A hardened steel shear blade swings through 134.5 degrees under a stack of disc springs, and this part separates the two so that the blade's drag never reaches the springs or their nut. It sits on the blade's flat face round a 6 mm hole and takes 280 N from a spring rim of 12 mm diameter; the bolt through it does not turn with the blade and has a 5.94 mm journal with two flats 5.1 mm apart, which ends in a shoulder 1.3 mm above the blade's face. The pivot is oiled at assembly, and the factory needs 50,000 of these a year.

The blade is hardened steel, so the part that rubs on it should be a bearing metal that wears first: phosphor bronze, stamped from strip and tumbled to take off the burrs.

The hole copies the bolt's section with 0.12 mm of play, 6.06 mm round and 5.22 mm across the flats. The flats take the drag, about 280 x 0.15 x 4.6 = 190 N mm, and pass it to the bolt.

Thickness is 1.52 mm, so the washer stands 0.22 mm above the bolt's shoulder and keeps the springs clear of it, even after 0.1 mm of wear.

A 12.5 mm diameter carries the whole 12 mm spring rim. Over the ring outside the blade's hole the pressure is only about 3 MPa.

CAD program (CadQuery, mm):

```python
"""Wear washer."""

import cadquery as cq

PIVOT_D = 6
JOURNAL_D = PIVOT_D - 0.06
FLATS_AF = 5.1
WASHER_D, WASHER_T, WASHER_PLAY = 12.5, 1.52, 0.12  # keyed, so that the blade can't drag the nut round

keyhole = (
    cq.Workplane("XY")
    .circle((JOURNAL_D + WASHER_PLAY) / 2)
    .extrude(WASHER_T)
    .intersect(cq.Workplane("XY").rect(FLATS_AF + WASHER_PLAY, WASHER_D).extrude(WASHER_T))
)

result = cq.Workplane("XY").circle(WASHER_D / 2).extrude(WASHER_T).cut(keyhole)
```
